- Core of a half roller in a pool robot: it carries a stretched-on rubber brush sleeve and turns it.
- Positions run along the axle from the robot's middle.
- Another half roller lies beyond 0 and turns separately, so this one must stay clear of it.
- Steel axle: 8 mm, passes right through; the roller turns on it.
- Drive wheel: face at 118; its spigot reaches back to 108 and is 47.1 mm across at the face, 46.9 at 109. Three dogs, 3.6 mm wide and 6 long, stand at radius 21.8 to 25.8.
- Brush sleeve: from 0.4 to 117.6; before it is stretched, its bore widens from 48.4 mm to 50.9 toward the wheel. Three evenly spaced grooves in the bore, 1.8 mm deep, widen from 1.8 mm to 4.3 the same way.
- Torque: up to 4 N m, from wheel to brush.
- The inside must fill with water and empty again.
- Chlorinated water, 5 to 36 °C.
- Yearly need: 80,000.

A deep cup answers this: open at the wheel, closed near the robot's middle by a floor that runs on the axle. I mould it in ABS with 2.5 mm walls. A draft of 0.6 degrees takes the outside from 52 mm at the wheel to 49.5 at the floor, which also helps the brush sleeve on from the thin end. The tube starts at 0.4, clear of its neighbour.

The wheel's spigot presses into the mouth, and its dogs enter three notches. At 4 N m each dog carries 4 / 0.0238 / 3 = 56 N, so the press fit needn't drive. Three ribs along the outside stand 1.2 mm proud and turn the brush in the same way. The floor's bore is 8.2 mm, with a collar 12 mm long for guidance, and three 9.5 mm holes let water in and out.

The model, in build123d:

```python
"""Roller tube."""

import math
from build123d import *

WALL = 2.5
DRAFT = 1
FINE_DRAFT = 0.6
ROOT_R = 0.6
TUBE_FROM, TUBE_TO, TUBE_D = 0.4, 118, 52
TUBE_KEYS = 3
FLOOD_D, FLOOD_R = 9.5, 15  # holes through the tube's floor: the roller fills and empties
AXLE_D = 8


def slope(degrees):
    return math.tan(math.radians(degrees))


def oblong(length, width, radius=0, u=0, v=0):
    return [(u + a * length / 2, v + b * width / 2, radius) for a, b in ((-1, -1), (1, -1), (1, 1), (-1, 1))]


def inset(outline, by):
    """The outline with all its sides moved inward."""
    corners = [Vector(*p[:2]) for p in outline]
    turn = math.copysign(1, sum(a.cross(b).Z for a, b in zip(corners, corners[1:] + corners[:1])))
    moved = []
    for k, p in enumerate(outline):
        come, go = (corners[k] - corners[k - 1]).normalized(), (corners[(k + 1) % len(corners)] - corners[k]).normalized()
        shift = Vector(-come.Y - go.Y, come.X + go.X) * (turn * by / (1 + come.dot(go)))
        radius = p[2] if len(p) > 2 else 0
        moved.append((p[0] + shift.X, p[1] + shift.Y, radius and max(radius - math.copysign(1, come.cross(go).Z * turn) * by, 0.4)))
    return moved


def border(outline, plane=Plane.XY, height=lambda v: 0):
    """The wire of an outline, with its corners rounded."""
    corners, rounds, edges = [Vector(*p[:2]) for p in outline], [], []
    for k, p in enumerate(outline):
        here, radius = corners[k], p[2] if len(p) > 2 else 0
        back, on = (corners[k - 1] - here).normalized(), (corners[(k + 1) % len(corners)] - here).normalized()
        half = math.acos(max(back.dot(on), -1)) / 2
        reach = radius / math.tan(half)
        points = [here + back * reach, here + (back + on).normalized() * (radius / math.sin(half) - radius), here + on * reach] if radius else [here]
        rounds.append([plane.from_local_coords((q.X, q.Y, height(q.Y))) for q in points])
    for points, following in zip(rounds, rounds[1:] + rounds[:1]):
        edges += [Edge.make_three_point_arc(*points)] if len(points) == 3 else []
        edges.append(Edge.make_line(points[-1], following[0]))
    return Wire(edges)


def sketch(outline, plane=Plane.XY):
    return Face(border(outline, plane))


def stack(plane, *levels):
    """A faceted body through (height, outline) levels."""
    return Solid.make_loft([border(outline, plane.offset(height)) for height, outline in levels], ruled=True)


def prism(outline, start, end, draft=0, plane=Plane.XY):
    """An extrusion from start to end that narrows toward its end by the draft."""
    if not draft:
        return Solid.extrude(sketch(outline, plane.offset(start)), plane.z_dir * (end - start))
    return stack(plane, (start, outline), (end, inset(outline, abs(end - start) * slope(draft))))


def turned(outline):
    """A body of revolution about z from its outline (r, z)."""
    return Solid.revolve(sketch(outline, Plane.XZ), 360, Axis.Z)


def post(d, start, end, draft=DRAFT):
    """A round boss or core pin along z that narrows toward its end."""
    return turned([(0, start), (d / 2, start), (d / 2 - abs(end - start) * slope(draft), end), (0, end)])


def pin(d, start, end):
    return post(d, start, end, 0)


def tube_r(z):
    return TUBE_D / 2 - (TUBE_TO - z) * slope(FINE_DRAFT)


def tube_key(play=0):
    """One of the ribs that drive the brush skin."""
    def section(z):
        return oblong(2.4 + 2 * play, 4.2 + 2 * play - 2 * (TUBE_TO - z) * slope(FINE_DRAFT), u=tube_r(z))

    return stack(Plane.XY, (TUBE_FROM, section(TUBE_FROM)), (TUBE_TO, section(TUBE_TO)))


def tube_dog(play=0, radial=4):
    """One of the wheel's dogs in the tube's end."""
    return Rot(0, 0, 180 / TUBE_KEYS) * prism(oblong(radial, 3.6 + 2 * play, u=TUBE_D / 2 - 2.2), TUBE_TO, TUBE_TO - 6 - play, 3)


bore, floor = AXLE_D / 2 + 0.1, TUBE_FROM + WALL
with BuildPart() as tube:
    revolve(sketch([(bore, TUBE_FROM), (tube_r(TUBE_FROM), TUBE_FROM, 1), (tube_r(TUBE_TO), TUBE_TO), (tube_r(TUBE_TO) - WALL, TUBE_TO, ROOT_R + 0.2), (tube_r(floor) - WALL, floor, 1),
                    (bore + WALL + 0.2, floor, 1), (bore + WALL, floor + 12), (bore + 0.7, floor + 12), (bore + 0.12, floor + 11)], Plane.XZ), Axis.Z)
    with PolarLocations(0, TUBE_KEYS):
        add(tube_key())
        add(tube_dog(0.1, 7), mode=Mode.SUBTRACT)
    with PolarLocations(FLOOD_R, TUBE_KEYS, 180 / TUBE_KEYS):
        add(pin(FLOOD_D, TUBE_FROM, floor), mode=Mode.SUBTRACT)

result = tube.part
```
